- Anchors the sprung end of a drive rope on a rope drum; 240 a year.
- The rope ends in a 2.5 mm threaded stud, which must slide through the part. Its axis runs 2.5 mm above the seat and parallel to it.
- Behind the part, a compression spring on the stud, 4.7 mm outside and 2.9 mm inside, pushes against it. A nut on the stud sets the spring.
- Seat: a flat aluminium face with two M3 threads, 13 mm apart, on a line square to the stud and centred on it. The button heads are 5.7 mm across.
- Pull along the stud: 40 N all the time, up to 60 N at the drive's peak torque.
- The drum swings back and forth; the part must not shift.

A small bridge does this: an upright for the stud between two feet for the screws. It is milled from 6061 on a carrier, then faced to width.

The upright is 5 mm wide and 5 mm high, just enough to back the whole 4.7 mm spring. Its 2.7 mm hole lets the stud slide with 0.2 mm of play, yet is smaller than the spring's 2.9 mm bore, so the end coil bears on metal all round.

Along the stud the part is 6 mm long. The pull acts only 2.5 mm above the seat, so 60 N tips it with 60 × 2.5 = 150 N mm, which two M3 screws hold easily.

The feet are 2 mm thick and the whole part 19.4 mm wide. Radii of 1 mm join feet and upright. They end 3.5 mm from the middle, and the screw heads begin at 3.65 mm, so the heads sit flat.

The part in OpenSCAD (millimetres):

```openscad
// Rope tensioner.

$fn = 96;

CLEARANCE_3 = 3.4;
TENSIONER_T = 6;
TENSIONER_H = 5;
TENSIONER_FOOT = 2;
TENSIONER_SCREW_Y = 6.5;
STUD_D = 2.5;
FILLET_R = 1;
eps = 0.01;

module outline() {
    foot_l = 2 * TENSIONER_SCREW_Y + 6.4;

    // Inner fillets where the block meets the foot
    offset(r = -FILLET_R) offset(delta = FILLET_R) {
        translate([-foot_l / 2, 0])
            square([foot_l, TENSIONER_FOOT]);

        // Block with rounded top; its lower corners lie inside the foot
        offset(r = FILLET_R) offset(delta = -FILLET_R)
            translate([-TENSIONER_H / 2, 0])
                square(TENSIONER_H);
    }
}

module bridge() {
    difference() {
        rotate([90, 0, 90])
            linear_extrude(TENSIONER_T, center = true)
                outline();

        // Stud
        translate([0, 0, TENSIONER_H / 2])
            rotate([0, 90, 0])
                cylinder(d = STUD_D + 0.2, h = TENSIONER_T + 2 * eps, center = true);

        // Screws
        for (y = [-TENSIONER_SCREW_Y, TENSIONER_SCREW_Y])
            translate([0, y, -eps])
                cylinder(d = CLEARANCE_3, h = TENSIONER_FOOT + 2 * eps);
    }
}

bridge();
```
